Design the toothed wheel that drives a 180 × 72 mm rubber track. Datum: the drive's axis and the track's middle plane.

**Track:** pitch 72 mm. The running face passes at radius 133 mm and the cords at 149 mm. Steel bars, 18 mm long with round faces, stand 5 mm in from the running face and take the drive. Guide horns on both sides of them reach in to radius 107 mm. The gap between the horns is 24 mm at the running face and 38 mm at their tips. The teeth enter a channel 28 mm wide, whose rubber floor lies at radius 151 mm and is slit between the bars to let the teeth's tips through.

**Drive:** pilot 164.94 mm in diameter, seat face 11 mm inboard of the middle plane, nine M10 threads on a 185 mm circle. The wheel goes on from outboard.

**Room:** a side plate begins 160 mm from the axis.

Torque reaches 900 N m in both directions. Grit and mud get between the teeth. 400 a year.

At the cords the circumference is 2π × 149 = 936 mm, so there are 13 teeth. Their roots lie at radius 128 mm, where the bars end, in seats of 16 mm radius. The tips reach 153 mm, 2 mm into the slits in the track and 7 mm short of the side plate. The teeth are 22 mm wide, 1 mm clear of the horns on each side, and taper toward the tips to find the gap.

The hub is 206 mm in diameter: it clears the horn tips by 4 mm and still surrounds the screw holes.

I cast it in 42CrMo4 with its teeth, then induction harden them against grit. Strength doesn't set the 17 mm web, since 900 N m shears it at 0.8 MPa. Casting does: the rim draws its metal from the hub through the web, which must not freeze first. The web's faces stay 2.5 mm inside the teeth's.

The hub is milled and drilled. The pilot bore is ground to 165 mm so the wheel runs true.

CAD program (CadQuery, mm):

```python
"""Sprocket."""

import math
import cadquery as cq

LEAD_IN = 1
TEETH = 13
ROOT_R, TIP_R, TIP_L, SEAT_R, SEAT_ANGLE = 128, 153, 7, 16, 60
TOOTH_W, TIP_W, TAPER_R = 22, 11, 136
WEB_T, WEB_R = 17, 118                           # the web feeds the toothed rim from the hub as the casting freezes
SPROCKET_HUB_D, SPROCKET_HUB_U = 206, -25
PILOT_D = 165
SPROCKET_SCREWS = 9
SPROCKET_PCD = 185
SPROCKET_HOLE = 11
DRUM_FLANGE_U = (TOOTH_W / 2, 26)


def polar(radius, degrees):
    return radius * math.cos(math.radians(degrees)), radius * math.sin(math.radians(degrees))


def section(*corners):
    """Half section of a round piece; a corner is (radius, z) or (radius, z, fillet)."""
    points = [corner[:2] for corner in corners]
    sketch = cq.Sketch().polygon(points + points[:1])
    for r, z, radius in [corner for corner in corners if len(corner) == 3]:
        sketch = sketch.vertices(cq.selectors.NearestToPointSelector((r, z, 0))).fillet(radius).reset()
    return sketch


def sprocket_outline():
    """The teeth, with a seat for a track core on +x."""
    step, tip = 360 / TEETH, math.degrees(TIP_L / 2 / TIP_R)
    dx, dy = polar(SEAT_R, 180 - SEAT_ANGLE)
    seat = cq.Vector(ROOT_R + SEAT_R + dx, dy)
    crest = cq.Vector(*polar(TIP_R, step / 2 - tip))
    flank = cq.Edge.makeTangentArc(seat, cq.Vector(*polar(1, 90 - SEAT_ANGLE)), crest).positionAt(0.5)

    sketch = cq.Workplane("XY").moveTo(crest.x, -crest.y)
    for k in range(TEETH):
        def spot(x, y):
            c, s = polar(1, k * step)
            return x * c - y * s, x * s + y * c
        sketch = (
            sketch
            .threePointArc(spot(flank.x, -flank.y), spot(seat.x, -seat.y))
            .threePointArc(spot(ROOT_R, 0), spot(seat.x, seat.y))
            .threePointArc(spot(flank.x, flank.y), spot(crest.x, crest.y))
            .lineTo(*spot(*polar(TIP_R, step / 2 + tip)))
        )
    return sketch.close()


def sprocket_rim(hub_u, seat_u):
    """The cast section of the sprocket, from the hub's outer face round the teeth to its seat."""
    hub_r, web, side, end = SPROCKET_HUB_D / 2, WEB_T / 2, TOOTH_W / 2, TIP_R + 1
    return [(hub_r - 1, hub_u), (hub_r, -web, 3), (WEB_R, -web, 3), (WEB_R + 4, -side), (TAPER_R, -side), (end, -TIP_W / 2),
            (end, TIP_W / 2), (TAPER_R, side), (WEB_R + 4, side), (WEB_R, web, 3), (hub_r, web, 3), (hub_r - 1, seat_u)]


outline, bore, seat = sprocket_outline(), PILOT_D / 2, DRUM_FLANGE_U[0]
profile = section((bore, SPROCKET_HUB_U), *sprocket_rim(SPROCKET_HUB_U, seat), (bore + LEAD_IN, seat), (bore, seat - LEAD_IN))
screws = (
    cq.Workplane("XY")
    .polarArray(SPROCKET_PCD / 2, 0, 360, SPROCKET_SCREWS)
    .circle(SPROCKET_HOLE / 2)
    .extrude(-2 * SPROCKET_HUB_U, both=True)
)
sprocket = (
    cq.Workplane("XZ")
    .placeSketch(profile)
    .revolve(360, (0, 0, 0), (0, 1, 0))
    .intersect(outline.extrude(-2 * SPROCKET_HUB_U, both=True))
    .cut(screws)
)

result = sprocket
```
